Torch handles slip and turn in a bare plastic clamp, so its fixed jaw needs a soft lining. Ten a year.

The jaw has a 120° vee, 25.4 mm wide along the handle. Its root is rounded to a 6 mm radius over 60°, and a flat runs from each side of the root, 8.1 mm long on one side and 9.2 mm on the other. Handles of 20 to 32 mm in diameter rest on the two flats. The handle positions assume a lining 2 mm thick. With that lining, the smallest handle touches 3.5 mm from the end of the root curve and the largest 6.9 mm.

The torch and its lead weigh 5 N, and the lead tries to roll the handle about its own axis. The lining must stay put while the clamp is open and the torch is away. Expect warmth from the torch.

The lining needs friction against rolling, and it must cover every line of contact. I cut it with a knife from 2 mm ribbed rubber sheet. Ten short strips a year don't justify a mould or a cutting die.

The strip is 25 mm wide, which leaves 0.4 mm in the vee. Bent into place, it follows the 6 mm root and runs 8 mm up each flat. That reaches past the largest handle's contact at 6.9 mm and ends just inside the shorter flat, so no edge stands out to be peeled off.

Fine grooves, 0.25 mm deep and about 1.5 mm apart, run parallel to the handle. The handle would have to roll across the ribs between them, which is how the lead loads it.

Glue over the whole back holds the strip when the clamp is open.

The model, in CadQuery:

```python
"""Saddle liner."""

import math
import cadquery as cq

VEE_HALF = 30
VEE_R = 6
VEE_LEG = 8
LINER_T = 2
LINER_W = 25
LINER_RIB, LINER_GROOVE = 1.5, 0.25


def liner_grooves(length):
    """Where the grooves between its ribs lie along a liner."""
    count = round(length / LINER_RIB)
    return [length * k / count for k in range(1, count)]


def bend_point(r, turn, along=0):
    """The point at a radius and angle of the bend, moved along the tangent there."""
    c, s = math.cos(math.radians(turn)), math.sin(math.radians(turn))
    return (r * c - along * s, r * s + along * c)


radius = VEE_R
angle = 2 * VEE_HALF
leg = VEE_LEG
inner = radius - LINER_T
middle = radius - LINER_T / 2

strip = (
    cq.Workplane("XY")
    .moveTo(*bend_point(radius, 0, -leg))
    .lineTo(*bend_point(radius, 0))
    .threePointArc(bend_point(radius, angle / 2), bend_point(radius, angle))
    .lineTo(*bend_point(radius, angle, leg))
    .lineTo(*bend_point(inner, angle, leg))
    .lineTo(*bend_point(inner, angle))
    .threePointArc(bend_point(inner, angle / 2), bend_point(inner, 0))
    .lineTo(*bend_point(inner, 0, -leg))
    .close()
    .extrude(LINER_W / 2, both=True)
)

path = (
    cq.Workplane("XY")
    .moveTo(*bend_point(middle, 0, -leg))
    .lineTo(*bend_point(middle, 0))
    .threePointArc(bend_point(middle, angle / 2), bend_point(middle, angle))
    .lineTo(*bend_point(middle, angle, leg))
    .wire()
    .val()
)
length = path.Length()
for along in liner_grooves(length):
    point, ahead = path.positionAt(along / length), path.tangentAt(along / length)
    inward = cq.Vector(-ahead.y, ahead.x, 0)
    plane = cq.Plane(point + inward * (LINER_T / 2), inward, (0, 0, 1))
    strip = strip.cut(cq.Workplane(plane).box(2 * LINER_GROOVE, LINER_GROOVE, LINER_W))

result = strip
```
